The driving camera of a firefighting robot looks out through its sloping nose, and this part holds it there. The camera is 26 mm in diameter and 28 mm long, with its cable at the back. Behind it is the upright floor of a round recess, 64.2 mm wide, in the nose. The sloping surface stands about 9 mm in front of that floor at the top and 27 mm at the bottom. The floor is 20 mm thick, with a 14 mm cable hole in the middle and three 4.5 mm holes on a 46 mm circle. In front, a 56 mm bezel holds a 34 mm glass by six M3 screws on a 46 mm circle, and its back must lie level with the camera's face. Under the glass a flat rubber ring, 22 mm inside and 34 mm outside, presses on the camera's rim and on this part's front face, and keeps water out of the pocket. Hose jets and knocks reach the part, and no water may pass into the hull. Twenty are needed a year.

Everything here is round, so I turn it from 6061-T6 bar, 64 mm across to fill the recess. The camera needs a pocket 28 mm deep, and a 5 mm floor behind it makes the length 33 mm. The rim then stands about 6 mm clear of the nose even at the bottom, so the bezel can seat all round.

The back has a step outside a 58 mm land, 1.55 mm deep. It squeezes a 2 mm O-ring against the recess floor. The three M4 threads and the cable hole lie inside that ring, so they need no seals of their own. These threads are 12 mm deep and the six M3 threads in front 9 mm; both sets are blind and end short of each other. The pocket is 0.2 mm wider than the camera, which slides in from the front. Round its mouth the glass's rubber ring covers 3.4 mm of flat face, and seals there.

CAD program (CadQuery, mm):

```python
"""Camera boss. z = 0 is its back, on the recess floor; z points forward out of the nose, and y points up."""

import cadquery as cq

CORD_GAP = 1.55
LEAD_IN = 0.5  # chamfer on shaft ends and bore mouths
PITCH = {3: 0.5, 4: 0.7, 5: 0.8, 6: 1, 8: 1.25, 10: 1.5, 12: 1.75, 16: 2}
DRILL_POINT = 0.3  # length of a 118 degree point, in diameters
BOSS_D = 64
BOSS_L = 33
BOSS_PCD = 46
CAMERA_D = 26
CAMERA_L = 28
BOSS_RING = 58


def tapped(places, size, depth):
    """A blind thread, with the tap drill two pitches deeper."""
    core, end = round(size - PITCH[size] + 0.01, 1), depth + 2 * PITCH[size]
    tool = (
        cq.Workplane("XZ")
        .polyline([
            (0, 0),
            (size / 2, 0),
            (size / 2, -depth),
            (core / 2, -depth),
            (core / 2, -end),
            (0, -end - DRILL_POINT * core),
        ])
        .close()
        .revolve(360, (0, 0, 0), (0, 1, 0))
    )
    return places.eachpoint(tool.val(), useLocalCoordinates=True)


seat = BOSS_L - CAMERA_L
back = cq.Workplane(cq.Plane(origin=(0, 0, 0), xDir=(1, 0, 0), normal=(0, 0, -1)))
front = cq.Workplane("XY", origin=(0, 0, BOSS_L))

boss = (
    cq.Workplane("XY", origin=(0, 0, CORD_GAP))
    .circle(BOSS_D / 2)
    .extrude(BOSS_L - CORD_GAP)
    .edges("<Z")
    .chamfer(LEAD_IN)
    .edges(">Z")
    .chamfer(3)
    .union(cq.Workplane("XY").circle(BOSS_RING / 2).extrude(CORD_GAP))
    .cut(cq.Workplane("XY").circle(7).extrude(BOSS_L))
    .cut(cq.Workplane("XY", origin=(0, 0, seat)).circle(CAMERA_D / 2 + 0.1).extrude(CAMERA_L))
    .faces(">Z")
    .edges(cq.selectors.RadiusNthSelector(0))
    .chamfer(LEAD_IN)
)
boss = boss.cut(tapped(back.polarArray(BOSS_PCD / 2, -90, 360, 3), 4, 12))
boss = boss.cut(tapped(front.polarArray(BOSS_PCD / 2, 0, 360, 6), 3, 9))

result = boss
```
